- Job: the outer wall of a trough that catches surplus immersion oil on an objective whose tip points up.
- Datum: the front face of the main barrel; heights rise toward the tip.
- The barrel has an outside thread, 29.5 x 0.5 mm, for 3.6 mm below the datum.
- The trough floor is a 26 mm ring at +0.6 mm. Its inner dam is 23.8 mm across and reaches +2.2 mm.
- A moving cap, 25.8 mm outside with a 24.2 mm skirt bore, drips oil from its lower edge. That edge is at +2.9 mm, or +0.9 mm when the nose is pressed in.
- The tip is then at +9.6 mm, with a flat slide on it.
- Hold 0.15 ml at any position of the nose.
- Largest diameter 35 mm.
- Oil and alcohol; 600 a year.

The pressed-in nose decides the bore, because the cap's skirt then displaces oil. With a 27.8 mm bore the trough holds 0.31 ml at rest and 0.23 ml pressed in. A 26.8 mm bore would fall short of 0.15 ml.

The wall rises to +6.4 mm. That is 3.5 mm above the resting drip edge, so drops fall inside, and 3.2 mm below a slide that has pushed the nose fully in.

I turn it from brass bar and blacken it. It screws down until its inner step seats on the barrel's front face, and thread lock seals the joint. The outside is 31.5 mm, which leaves 0.9 mm of wall over the thread relief. The rim has a shallow inner step with a 0.65 mm wall, and a groove 1.2 mm wide runs round the outside.

The part in OpenSCAD (millimetres):

```openscad
// Collar. Its origin is at its lower end, 3.6 mm below the barrel's front face; z rises toward the tip.
// Names that end in _Z are heights above the objective's rear face; the barrel's front face is at HEAD_Z.

$fn = 96;

EDGE = 0.2;  // edge break; half of it on the rim's inner edge
LEAD = 0.3;  // chamfer on the rim's outer edge
RELIEF_W = 0.9;
RELIEF_IN = 0.2;
// thread and seat of the collar
HEAD_D = 29.5;
HEAD_Z = 38;
COLLAR_D = 31.5;
COLLAR_Z = 34.4;
RIM_Z = 44.4;
RIM_D = 30.2;
LEDGE_Z = 43.4;
TROUGH_D = 27.8;
GROOVE_D = 30.8;
GROOVE_Z = 38.6;
GROOVE_W = 1.2;

// Point of the half section at a corner.
function point(corner, base) = [corner[0] / 2, corner[1] - base];

// Point at a distance from p towards q.
function toward(p, q, distance) = p + distance * (q - p) / norm(q - p);

// Half section through corners [diameter, height] or [diameter, height, chamfer], with its origin at height base.
module section(base, corners) {
    n = len(corners);
    polygon([
        for (i = [0 : n - 1])
            let (
                c = corners[i],
                p = point(c, base),
                before = point(corners[(i + n - 1) % n], base),
                after = point(corners[(i + 1) % n], base)
            )
            each len(c) > 2 ? [toward(p, before, c[2]), toward(p, after, c[2])] : [p]
    ]);
}

// Corners of a square groove, upward from height z.
function groove(d_from, d_to, z, width) =
    [[d_from, z], [d_to, z], [d_to, z + width], [d_from, z + width]];

// Corners of a thread relief, from the shoulder to the thread, which lies above it (way 1) or below it (way -1).
function relief(d, step, shoulder, way) =
    [[d + step, shoulder], [d + step, shoulder + way * RELIEF_W], [d, shoulder + way * RELIEF_W]];

module collar() {
    rotate_extrude()
        section(COLLAR_Z, [
            [HEAD_D, COLLAR_Z],
            [COLLAR_D, COLLAR_Z, EDGE],
            each groove(COLLAR_D, GROOVE_D, GROOVE_Z, GROOVE_W),
            [COLLAR_D, RIM_Z, LEAD],
            [RIM_D, RIM_Z, EDGE / 2],
            [RIM_D, LEDGE_Z],
            [TROUGH_D, LEDGE_Z],
            [TROUGH_D, HEAD_Z],
            each relief(HEAD_D, RELIEF_IN, HEAD_Z, -1)
        ]);
}

collar();
```
